- Holds a turning hose pipe on a pool cleaner's body and carries a free-spinning guard wheel.
- Datum: the body's shoulder, 58.4 mm across, heights toward the hose.
- Body: external thread 53 by 3, 13 mm long. Two nibs on the shoulder, 2 mm wide and 2.4 mm high at 26.2 mm radius, should keep the nut as tightened.
- Pipe flange: 47.6 mm diameter, its top at 24.9 mm at the rim, rising to 25.5 at the pipe. It needs about 0.5 mm of end play.
- Pipe journal: 35 mm diameter from 44.5 to 56.5 mm, to be steadied here.
- Wheel hub: 49.8 mm bore from 30 to 55.5 mm. Its hooks reach in to 48 mm diameter over the lowest 3 mm.
- Load: 150 N pull on the pipe.
- Tightened by wet hands. Sun, chlorine. 60,000 a year.

One moulding does four jobs here, stacked along the axis. PP suits it because the internal thread strips off its core: the rim swells 0.8 mm in 26, about 3 per cent.

Two turns engage, with about 214 mm² of flank, so 150 N gives 0.7 MPa. In the mouth 36 notches click over the nibs every 10 degrees. A shoulder at 25.6 mm holds the flange with the 0.5 mm of play asked for.

Above 30 mm the nut narrows to a 49.2 mm neck, on which the wheel runs with 0.3 mm of play. A groove at its foot, 47 mm across and 3.5 mm high, takes the wheel's hooks.

The pipe's journal runs in a sleeve 12 mm long with 0.2 mm of play a side. The sleeve hangs from the 3 mm roof as a separate 1.8 mm wall, as a solid neck would sink. Eight finger flutes give a grip, and eight small windows pierce the neck.

CAD program (build123d, mm):

```python
"""Hand nut."""

from build123d import *

DRAFT = 1
PITCH, THREAD_DEPTH, THREAD_BASE, THREAD_CREST, THREAD_PLAY = 3, 0.8, 1.9, 0.7, 0.15
SEAM = 239
TUBE_R = 29.2
WALL = 3
NUT_THREAD, NUT_THREAD_L, NUT_THREAD_AT = 53, 13, 2.4
DETENTS, DETENT_AT_R, DETENT_R, DETENT_L = 36, 26.2, 1, 2.4  # two nibs on the body click into notches in the hand nut's mouth
BODY_TOP = 259.5
WASHER_T = 2
FLANGE_R = 23.8
FLANGE_T = 3
END_PLAY = 0.5
CONE_R = 17.5
JOURNAL_L, SLEEVE_T = 12, 1.8  # the pipe's upper bearing, a sleeve inside the hand nut
NUT_H, NUT_WAIST_Z, NUT_WAIST_R, NUT_HEAD_R = 57, 30, 27.2, 24.6
FLUTES, FLUTE_R, FLUTE_DEPTH, FLUTE_L, FLUTE_TILT = 8, 8, 1.5, 6, 12
NUT_GROOVE_R, NUT_GROOVE_W, NUT_WINDOW, NUT_WINDOW_Z = 23.5, 3.5, (8, 6), 38
FLANGE_AT = BODY_TOP + WASHER_T
FLANK = THREAD_BASE - (THREAD_BASE - THREAD_CREST) * (THREAD_DEPTH + THREAD_PLAY) / (2 * THREAD_DEPTH)  # from ridge to ridge of a tight thread


def outline(points, plane=Plane.XY, round_by=0):
    with BuildSketch(plane) as sketch:
        with BuildLine():
            Polyline(*points, close=True)
        make_face()
        if round_by:
            fillet(sketch.vertices(), round_by)
    return sketch.sketch


def lathe(points, origin=0):
    """A half section from (radius, station) points, for a piece whose origin lies at that station; a third number rounds that corner."""
    with BuildSketch(Plane.XZ) as section:
        add(outline([(r, z - origin) for r, z, *_ in points]))
        for r, z, radius in (point for point in points if len(point) == 3):
            fillet(section.vertices().sort_by_distance((r, z - origin, 0))[0], radius)
    return section.sketch


def thread(major, start, turns, inside=False):
    """The ridge of a right-hand thread, turn by turn; its middle starts on +x at that height."""
    way = -1 if inside else 1
    root = major / 2 + (THREAD_PLAY if inside else -THREAD_DEPTH)
    crest, sunk, wide = root + way * THREAD_DEPTH, root - way * THREAD_DEPTH / 2, THREAD_BASE + (THREAD_BASE - THREAD_CREST) / 2
    with BuildPart() as turn:
        sweep(lathe([(sunk, -wide / 2), (crest, -THREAD_CREST / 2), (crest, THREAD_CREST / 2), (sunk, wide / 2)]), Edge.make_helix(PITCH, PITCH, root), is_frenet=True)
    return [Pos(Z=start + k * PITCH) * turn.part for k in range(turns)]


def hand_nut_bore():
    root, shoulder, neck = NUT_THREAD / 2 + THREAD_PLAY, FLANGE_AT + FLANGE_T + END_PLAY - 0.4 - SEAM, NUT_HEAD_R - WALL
    bearing, roof, sleeve_end = CONE_R + 0.2, NUT_H - WALL, NUT_H - JOURNAL_L
    return [(root + 0.6, 0), (root + 0.2, 0.6), (root - 0.08, NUT_THREAD_L), (FLANGE_R + 0.7, NUT_THREAD_L + 6), (FLANGE_R + 0.6, shoulder), (neck, shoulder),
            (neck - 0.25, roof - 0.5), (neck - 0.7, roof), (bearing + SLEEVE_T + 0.6, roof), (bearing + SLEEVE_T + 0.15, roof - 0.5), (bearing + SLEEVE_T, sleeve_end),
            (bearing + 0.6, sleeve_end), (bearing + 0.12, sleeve_end + 0.6), (bearing, NUT_H)]


bore, ledge = hand_nut_bore(), NUT_WAIST_Z + NUT_GROOVE_W
with BuildPart() as nut:
    with BuildSketch(Plane.XZ):
        with BuildLine():
            Polyline((TUBE_R, NUT_THREAD_L - 1), (TUBE_R, 0.4), (TUBE_R - 0.4, 0), *bore, (NUT_HEAD_R - 2, NUT_H), (NUT_HEAD_R - 0.8, NUT_H - 2), (NUT_HEAD_R, NUT_H - 7),
                     (NUT_HEAD_R, ledge), (NUT_GROOVE_R, ledge), (NUT_GROOVE_R, NUT_WAIST_Z), (NUT_WAIST_R - 0.4, NUT_WAIST_Z), (NUT_WAIST_R - 0.4, NUT_WAIST_Z - 2), (NUT_WAIST_R, NUT_WAIST_Z - 2))
            TangentArc((TUBE_R, NUT_THREAD_L - 1), (NUT_WAIST_R, NUT_WAIST_Z - 2), tangent=(0, 1))
        make_face()
    revolve(axis=Axis.Z)
    with PolarLocations(DETENT_AT_R, DETENTS):
        Cone(DETENT_R + 0.2, DETENT_R + 0.1, DETENT_L + 0.4, align=(Align.CENTER, Align.CENTER, Align.MIN), mode=Mode.SUBTRACT)
    add(thread(NUT_THREAD, NUT_THREAD_AT + PITCH - FLANK, 2, inside=True))

    # Finger flutes, and windows in the neck
    with BuildPart(mode=Mode.PRIVATE) as flute:
        with Locations(Location((NUT_WAIST_R - FLUTE_DEPTH + FLUTE_R, 0, NUT_WAIST_Z), (0, -FLUTE_TILT, 0))):
            Cylinder(FLUTE_R, 2 * (FLUTE_L + FLUTE_R))
        fillet(flute.faces().sort_by(Axis.Z)[0].edges(), FLUTE_R - 1)
        split(bisect_by=Plane.XY.offset(NUT_WAIST_Z - 2), keep=Keep.BOTTOM)
    with PolarLocations(0, FLUTES, 180 / FLUTES):
        add(flute.part, mode=Mode.SUBTRACT)
    for quarter in range(4):
        with BuildSketch(Plane.YZ.rotated((0, 0, 90 * quarter)).offset(CONE_R - 1.5)):
            with Locations((0, NUT_WINDOW_Z)):
                with GridLocations(2 * NUT_WINDOW[0] + 1, 0, 2, 1):
                    Rectangle(*NUT_WINDOW)
        extrude(amount=10, taper=-DRAFT, mode=Mode.SUBTRACT)

result = nut.part
```
